This pivot block is the foot of a drop-out fuse holder. From its axis, with the holder shut, x points to the fuse tube and z up along it.
- Hinge: open slots 15.5 mm wide, cheeks 62 mm apart inside, 86 outside. The swing ends at 165° on two radial faces, 13° behind straight down, 9.5 to 24 mm out and 18 to 31 off centre. Guards over the cams, 21 to 31 off centre and from about 9 mm behind the axis, hold the journals down; from 70° of swing the block must pass them, so that the holder lifts out.
- Two contacts, 12 mm wide, 23.5 off centre: pressed back 1.5 mm to x = -18 when shut, free when open.
- The tube's fork: gap 12.8 mm, 6.9 mm pin at (15, 37). It folds 25°; latched, its detent, with a tooth 24 mm wide, rests at x = 10.
- Flipper: 20 mm wide, on a 6 mm shaft along the axis, 76 mm between its heads.
- M8 stud for the link's tail at (-33, 5.5).

A hookstick lifts the hanging holder out by this block, in front of the hinge. When shut, the block's top stands in a 32 mm window in the hinge's roof. The fall ends with about 145 N m. 100 A, ice, 20,000 yearly.

Pivot, current contact, latch seat and lifting point meet in one block, which also stops the fall. I estimate about 210 MPa in its toggle lug, to be tested. Cast brass yields near 120 MPa, aluminium bronze near 250. Investment casting forms nearly all of it; holes are then drilled, reamed and tapped.

The 15 mm journals have 0.5 mm of play in their slots. Between them the cams are 59 mm wide, 1.5 clear of each cheek. Their 18 mm radius is centred 5 mm above the axis. Shut, they press the contacts back; after about 17° of swing they have receded 5 × sin 17.5° = 1.5 mm and let go. Radial shoulders on the cams meet the hinge's stops.

The lug is 12 mm wide, for the fork's 12.8, and its nose ends the fold. A 21 mm bay houses the flipper. The lifting eye is 8 mm thick and passes the window easily.

The part in build123d (millimetres):

```python
"""Trunnion."""

from math import cos, hypot, radians, sin
from build123d import *

JOURNAL_D = 15
HINGE_W = 86
CHEEK_T = 12
SIDE_PLAY = 1.5
CAM_R, CAM_RISE, HUB_R, SHAFT_GRIP = 18, 5, 8, 76
CAM_W, TRUNNION_W = HINGE_W - 2 * (CHEEK_T + SIDE_PLAY), SHAFT_GRIP - 0.2
LIFT_OUT = 70
SWING = 165
STOP_ANGLE = 257
TOGGLE = (15, 37)
TOGGLE_HOLE = 7
LUG_R = 7.5
LUG_W = 12
EYE_W = 8
BAY_W, BAY_TOP, ANVIL, BRIDGE_TOP = 21, 16, (-8.5, -8), 22  # room for the flipper
DETENT_X = 10
TOOTH_W = 24
BRIDGE_X, TOOTH_ROOM = DETENT_X - 0.2, TOOTH_W + 1
POST_AT = (-33, 5.5)
POST_ANGLE = 35
POST_BOSS_D = 20
POST_D = 8
POST_CORE = 6.8
POST_TAPPED = 12
POST_DRILLED = 15
SHAFT_HOLE = 6.2
FOLD = 25
HANGING = (Align.CENTER, Align.CENTER, Align.MAX)


def polar(start, length, angle):
    return start[0] + length * cos(radians(angle)), start[1] + length * sin(radians(angle))


POST = Location((POST_AT[0], 0, POST_AT[1]), (0, 180 + POST_ANGLE, 0))  # z points out along the cable stud


def outline(*corners):
    """A face through corners (x, y), or (x, y, radius) where they are rounded."""
    if sum(a[0] * b[1] - a[1] * b[0] for a, b in zip(corners, corners[1:] + corners[:1])) < 0:
        corners = corners[::-1]
    with BuildSketch() as shape:
        Polygon(*[c[:2] for c in corners], align=None)
        for radius in sorted({c[2] for c in corners if len(c) == 3}):
            points = shape.vertices()
            fillet([min(points, key=lambda v: hypot(v.X - c[0], v.Y - c[1])) for c in corners if c[2:] == (radius,)], radius)
    return shape.sketch


def trunnion_casting():
    heel, toe = polar(POST_AT, 23.5, -POST_ANGLE), polar(POST_AT, -6, -POST_ANGLE)
    with BuildPart() as trunnion:
        with BuildSketch(Plane.XZ):  # eccentric cams; their flats pass the hinge's guards, their shoulders meet its stops
            with Locations((0, CAM_RISE)):
                Circle(CAM_R)
            flat = polar((0, 0), -HUB_R, LIFT_OUT)
            add(outline(polar(flat, 40, 90 + LIFT_OUT), flat, (0, 0), polar((0, 0), 40, STOP_ANGLE + SWING), (-40, 40)), mode=Mode.INTERSECT)
            Circle(HUB_R)
        extrude(amount=CAM_W / 2, both=True)
        Cylinder(JOURNAL_D / 2, TRUNNION_W, rotation=(90, 0, 0))
        with BuildSketch(Plane.XZ):  # anvil and bridge
            add(outline(ANVIL, (ANVIL[0], BAY_TOP), (BRIDGE_X, BAY_TOP), (BRIDGE_X, BRIDGE_TOP + 1), (-CAM_R - 1, BRIDGE_TOP + 1, 10),
                        polar(POST_AT, 19.5, -POST_ANGLE), (*heel, 6)))
        extrude(amount=BAY_W / 2 + 2, both=True)
        with BuildSketch(Plane.XZ):  # lifting eye
            add(outline(polar(POST_AT, 21, -POST_ANGLE), toe, (-36, 36, 12), (-21, 51, 14), (6, 50, 8), (14, 54, 2), (18, TOGGLE[1]), (0, BAY_TOP), (-14, BAY_TOP)))
            add(outline((-31.5, 26, 3), (-31, 34, 7), (-19, 46.5, 10), (8, 45.5, 4), (8, 33, 4), (-2, 24, 4)), mode=Mode.SUBTRACT)
        extrude(amount=EYE_W / 2, both=True)
        with BuildSketch(Plane.XZ):  # toggle lug; its nose ends the fold
            add(outline((-11, BRIDGE_TOP - 1), (BRIDGE_X, BRIDGE_TOP), polar(TOGGLE, LUG_R - 1, -45), polar(TOGGLE, LUG_R - 0.5, 135)))
            with Locations(Location(TOGGLE, FOLD)):
                Circle(LUG_R)
                add(outline((0, -LUG_R), (12, -LUG_R), (12, -2, 2), (2, LUG_R - 1)))
        extrude(amount=LUG_W / 2, both=True)
        with Locations(POST):
            Cylinder(POST_BOSS_D / 2, POST_DRILLED + 2, align=HANGING)
        with BuildSketch(Plane.XZ):  # bay for the flipper and the detent
            add(outline((ANVIL[0], -20), (20, -20), (20, BRIDGE_TOP), (BRIDGE_X, BRIDGE_TOP), (BRIDGE_X, BAY_TOP), (ANVIL[0], BAY_TOP, 2)))
        extrude(amount=BAY_W / 2, both=True, mode=Mode.SUBTRACT)
        with Locations((BRIDGE_X, 0, 0)):  # room for the detent's tooth
            Box(CAM_R, TOOTH_ROOM, BRIDGE_TOP, align=(Align.MIN, Align.CENTER, Align.MIN), mode=Mode.SUBTRACT)
    return trunnion.part


with BuildPart() as trunnion:
    add(trunnion_casting())
    with Locations(POST):
        Hole(POST_D / 2, POST_TAPPED)
        Hole(POST_CORE / 2, POST_DRILLED)
    with BuildSketch(Plane.XZ):
        Circle(SHAFT_HOLE / 2)
        with Locations(TOGGLE):
            Circle(TOGGLE_HOLE / 2)
    extrude(amount=HINGE_W, both=True, mode=Mode.SUBTRACT)

result = trunnion.part
```
